Inside a closed slide, this piece joins the ball nut, four guide blocks and the table above. Datum: carriage centre, on the screw's axis.

- Guide blocks, 27 wide, steel bodies 32.4 long: centres (±27, ±32), tops at z = 2; M3 on 20 x 20, 3.5 deep; grease ports at (±8, ±32).
- Nut: body 28 x 47, flange against the +x face at x = 50; four M5 at 45° on a 38 circle; grease hole on top at x = 16. Screw: 16 in diameter.
- Table: seats at z = 19; M5 at (±28, ±20), pins at (30, 11) and (-30, 0). Grease arrives at (±5, -11), one way for the nut and one for the guides.
- Two 16 mm bumpers strike the -x face at (±19, z = 11).
- Room: walls at ±47.5; trough below 40 wide at its floor, z = -22; slot above 56 wide.
- Loads: thrust 2,080 N; crash 3.6 kN on one block.
- 300 a year.

The nut must run in line with the guides, so its bore and the guide seats belong in one rigid piece: 6061-T6, milled from plate. The bore is H7, within 0.02 mm of the seats and the keel's side.

The section is a cross. A keel 37 mm wide fits between the two rows of blocks, whose sides bear on it, so a yaw moment goes into shoulders and not into screw friction. It leaves 4.5 mm of wall beside the nut. Wings 7 mm thick lie on the blocks. A crash load of 3.6 kN acts 5 mm outside the neck: 6 x 3,600 x 5/(32.4 x 7²) = 68 MPa. The neck, 54 mm wide, rises to the table and gives the bumpers solid metal to strike.

Grease runs in grooves in the top face, inside one O-ring. One groove feeds the nut. The other splits into four equally long ways, down the neck and out through cross-drilled wings, so that every block gets its share.

The model, in CadQuery:

```python
"""Slider. x and y run from the carriage centre; z = 0 is the slide's underside, 35 below the brief's datum on the screw's axis."""

import math
import cadquery as cq

AXIS_Z = 35  # screw and motor
LEAD_IN = 0.5  # chamfer of bores, spigots and plate edges
G38 = 16.66  # G3/8, ISO 228
PITCH = {3: 0.5, 4: 0.7, 5: 0.8, 12: 1, G38: 1.337}
TAP_DRILL = {3: 2.5, 4: 3.3, 5: 4.2, G38: 15.25}
CLEAR = {3: 3.4, 4: 4.5, 5: 5.5}
CBORE = {3: 6, 4: 8, 5: 10}
RUN_OUT = 3  # pitches drilled past a blind thread
DOWEL_D, DOWEL_L = 4, 12
PRESS = 0.03  # comes off each hole that a pin is pressed into


def four(x, y):
    return [(-x, -y), (x, -y), (x, y), (-x, y)]


def diagonal(circle):
    """Four places at 45 degrees on a bolt circle."""
    return four(circle / 2 * math.sqrt(0.5), circle / 2 * math.sqrt(0.5))


def about_axis(places):
    return [(y, AXIS_Z + z) for y, z in places]


RAIL_Y = 32
GUIDE_W = 27
GUIDE_H = 13
GUIDE_HOLES = four(10, 10)
GUIDE_X = 27  # from the carriage centre
GUIDES = four(GUIDE_X, RAIL_Y)
SEAT_Z = 24  # milled seat of rails and bearing blocks
SLOT_Y = 28  # half the slot that the carriage runs in
NUT_D = 28
NUT_CIRCLE = 38
NUT_SCREWS, NUT_THREAD = about_axis(diagonal(NUT_CIRCLE)), 11.5
SLIDER_L, KEEL_Z, WING_Y, WING_T, NECK_Y, NECK_Z = 100, 16, 46, 7, SLOT_Y - 1, 54
KEEL_Y = RAIL_Y - GUIDE_W / 2  # the keel's sides are the shoulders of both rows of blocks, and take the yaw moment either way
WING_Z, WING_R = SEAT_Z + GUIDE_H, 1
NUT_BORE_L, SCREW_BORE = 47.5, 20
SLIDER_SCREWS = [(x + u, y + v) for x, y in GUIDES for u, v in GUIDE_HOLES]
TABLE_SCREWS = four(28, 20)
TABLE_THREAD = 11
TABLE_DOWELS = [(30, 11), (-30, 0)]
NIPPLE_X = 5
NIPPLE_Z = 66.5
NIPPLES = [(-NIPPLE_X, NIPPLE_Z), (NIPPLE_X, NIPPLE_Z)]
GREASE_WAY = 2.5
GREASE_GROOVE = 1.5
LUBE_PORT = 2
INLET_Y = -11  # where both ways come down out of the table
INLETS = [(x, INLET_Y) for x, _ in NIPPLES]
JOINT_RING, JOINT_GROOVE = (44, 1.5), (2, 1.15)  # O-ring: bore, cord; its groove: width, depth
JOINT_R = JOINT_RING[0] / 2 + JOINT_RING[1] - JOINT_GROOVE[0] / 2  # middle of the groove
NUT_PORT_X = 16  # lube hole in the top of the nut's body, over its ball track
GUIDE_PORT_X = 8
RISER_Y = 17
DUCT_Z = WING_Z + WING_T / 2
PLUG_THREAD = 5.5
GUIDE_PORTS, RISERS = four(GUIDE_PORT_X, RAIL_Y), four(GUIDE_PORT_X, RISER_Y)
DUCTS, DUCT_L = [(-GUIDE_PORT_X, DUCT_Z), (GUIDE_PORT_X, DUCT_Z)], WING_Y - RISER_Y + 1.5
GREASE_GROOVES = [[INLETS[0], (-NIPPLE_X, 0), (0, 0)], [(0, -RISER_Y), (0, RISER_Y)], RISERS[:2], RISERS[2:], [INLETS[1], (NUT_PORT_X, 0)]]
ON_FLOOR = (True, True, False)


def drill_depth(size, thread):
    return thread + RUN_OUT * PITCH[size]


def tapped(size, thread):
    """A blind thread with its drilled run-out."""
    return TAP_DRILL[size], size, thread, drill_depth(size, thread)


front = cq.Workplane("YZ", origin=(SLIDER_L / 2, 0, 0))
top = cq.Workplane("XY", origin=(0, 0, NECK_Z))
wing_floor = cq.Workplane("XY", origin=(0, 0, WING_Z))
left = cq.Workplane("ZX", origin=(0, WING_Y, 0))
right = cq.Workplane("XZ", origin=(0, -WING_Y, 0))

keel = cq.Workplane("XY", origin=(0, 0, KEEL_Z)).box(SLIDER_L, 2 * KEEL_Y, WING_Z - KEEL_Z, centered=ON_FLOOR)
neck = cq.Workplane("XY", origin=(0, 0, WING_Z)).box(SLIDER_L, 2 * NECK_Y, NECK_Z - WING_Z, centered=ON_FLOOR)
slider = (
    cq.Workplane("XY", origin=(0, 0, WING_Z))
    .box(SLIDER_L, 2 * WING_Y, WING_T, centered=ON_FLOOR)
    .edges("|Z")
    .fillet(WING_R)
    .union(keel)
    .union(neck)
    .faces("<Z")
    .edges()
    .chamfer(LEAD_IN)
)

# nut and screw
slider = (
    slider.copyWorkplane(front)
    .pushPoints([(0, AXIS_Z)])
    .cskHole(NUT_D, NUT_D + 2 * LEAD_IN, 90, NUT_BORE_L)
    .pushPoints([(0, AXIS_Z)])
    .hole(SCREW_BORE, SLIDER_L)
    .pushPoints(NUT_SCREWS)
    .cboreHole(*tapped(5, NUT_THREAD))
)

# guide screws, table screws and dowels
slider = (
    slider.copyWorkplane(top)
    .pushPoints(SLIDER_SCREWS)
    .cboreHole(CLEAR[3], CBORE[3], NECK_Z - WING_Z - WING_T, NECK_Z - WING_Z)
    .pushPoints(TABLE_SCREWS)
    .cboreHole(*tapped(5, TABLE_THREAD))
    .pushPoints(TABLE_DOWELS)
    .cskHole(DOWEL_D - PRESS, DOWEL_D - PRESS + 2 * 0.3, 90, DOWEL_L / 2)
)

# grease grooves
grooves = cq.Sketch()
for line in GREASE_GROOVES:
    for (x0, y0), (x1, y1) in zip(line, line[1:]):
        angle = math.degrees(math.atan2(y1 - y0, x1 - x0))
        grooves = grooves.push([((x0 + x1) / 2, (y0 + y1) / 2)]).slot(math.hypot(x1 - x0, y1 - y0), GREASE_WAY, angle)
slider = slider.copyWorkplane(top).placeSketch(grooves.clean()).cutBlind(-GREASE_GROOVE)

# groove of the O-ring round them
slider = (
    slider.copyWorkplane(top)
    .circle(JOINT_R + JOINT_GROOVE[0] / 2)
    .circle(JOINT_R - JOINT_GROOVE[0] / 2)
    .cutBlind(-JOINT_GROOVE[1])
)

# grease ways to the nut and the guides
slider = (
    slider.copyWorkplane(top)
    .pushPoints([(NUT_PORT_X, 0)])
    .hole(GREASE_WAY, NECK_Z - AXIS_Z)
    .pushPoints(RISERS)
    .hole(GREASE_WAY, NECK_Z - DUCT_Z)
)
for side, places in ((left, [(z, x) for x, z in DUCTS]), (right, DUCTS)):  # tapped for a plug
    slider = slider.copyWorkplane(side).pushPoints(places).cboreHole(TAP_DRILL[4], 4, PLUG_THREAD, DUCT_L)
slider = slider.copyWorkplane(wing_floor).pushPoints(GUIDE_PORTS).circle(LUBE_PORT / 2).cutBlind(DUCT_Z - WING_Z)

result = slider
```
